- Fixes a swivel castor under a welded frame of steel tube with 1.5 mm walls. A gas cabinet and a pump cart each stand on four.
- Datum: the castor's swivel axis. Its plate is 58 mm square and 2.5 mm thick, with holes on a 48 mm square. It comes with M5 × 8 screws and 1 mm lock washers, driven from below.
- On the cart, a tube 50.8 mm wide runs centrally over the castor.
- On the cabinet, the joint between a post and a rail lies 5.8 mm from the axis, and both are to be held.
- The heavier unit weighs an estimated 130 kg. On an uneven floor two castors carry it: 130 × 9.81 / 2 = 638 N each.
- Castors must be replaceable. Indoor floors, lift sills.
- 800 a year for both units.

A 1.5 mm tube wall would give an M5 screw less than two turns of thread, so a thicker plate is welded under the frame and carries the threads.

- **Thickness, 4.76 mm:** of the 8 mm screw, 2.5 goes through the castor's plate and 1 through the washer. The other 4.5 mm gives five full turns and ends 0.26 mm inside the pad. That matters on the cart, where the holes lie 24 mm from the middle, right under the tube's side walls. A screw that came through would jam there.
- **Size, 66 mm square:** it stands out 7.6 mm on each side of the 50.8 mm tube. The holes reach 26.5 mm from the middle, 1.1 mm past the tube's side, so a weld along the whole ledge would run into their threads. On the outer side the edge of the cart's deck, folded down 11.6 mm from the tube, also keeps the torch out. On the cart the pad is therefore welded from below, with a fillet across each of its two ends against the tube's underside, 6.5 mm from the holes. On the cabinet the pad spans the joint and ties post and rail together. The castor's plate rests on it fully.

The pad is S235, which welds readily. It is cut by laser, and its four M5 holes are made in a jig. Powder coating follows on the frame, with the threads masked.

CAD program (OpenSCAD, mm):

```openscad
// Castor pad.

$fn = 96;

T48 = 4.76;
CASTOR_HOLES = 48;
CASTOR_PAD = 66;
eps = 0.01;

module corners(w, h) {
    for (i = [-1, 1], j = [-1, 1])
        translate([i * w / 2, j * h / 2, 0])
            children();
}

module brick(w, h, z0, z1, r) {
    translate([0, 0, z0])
        linear_extrude(z1 - z0)
            offset(r)
                square([w - 2 * r, h - 2 * r], center = true);
}

module bore(d, z0, z1) {
    translate([0, 0, z0 - eps])
        cylinder(d = d, h = z1 - z0 + 2 * eps);
}

difference() {
    brick(CASTOR_PAD, CASTOR_PAD, 0, T48, r = 4);
    corners(CASTOR_HOLES, CASTOR_HOLES)
        bore(5, 0, T48);
}
```
